- One of four uprights that carry a satellite antenna and its funnel above a drone.
- The rods stand on an 86 mm square between two flat plates, whose facing surfaces are 355 mm apart.
- Each plate is 3 mm thick, with a 3.4 mm hole on the rod's axis for an M3 x 8 screw from outside.
- Load: a 50 N sideways knock on the funnel, shared by four rods, so 12.5 N each. The plates stay parallel as the tower sways.
- Rain, vibration, knocks in transport.
- 800 a year.

With both ends clamped flat, each rod bends like an S, and its ends see 12.5 N x 355 / 2 = 2.2 N m. The weakest section is there, where an M3 thread hollows the rod. At 6 mm diameter that gives 112 MPa, and at 5 mm 208 MPa. I take 6 mm, which also leaves 1.5 mm of wall round the thread.

7075-T6 has a yield strength over four times that stress, so a harder knock in the van should spring back rather than leave a bent tower.

The rod is sawn from bright stock to 355 mm and tapped at both ends, 8 mm deep; the screws use 5 mm. Square ends matter, since the joint's stiffness comes from the full face bearing on the plate.

The model, in CadQuery:

```python
"""Tower rod."""

import cadquery as cq

PITCH = {2: 0.4, 3: 0.5, 4: 0.7, 5: 0.8, 6: 1}  # ISO metric coarse
ROD_D = 6
ROD_L = 355
ROD_THREAD = 8


def tapped(body, face, d, depth):
    """A blind thread, with its tap drill three pitches deeper."""
    return (
        body.faces(face)
        .workplane()
        .cboreHole(d - PITCH[d], d, depth, depth + 3 * PITCH[d])
    )


rod = cq.Workplane("XY").circle(ROD_D / 2).extrude(ROD_L)
rod = tapped(rod, ">Z", 3, ROD_THREAD)
rod = tapped(rod, "<Z", 3, ROD_THREAD)

result = rod
```
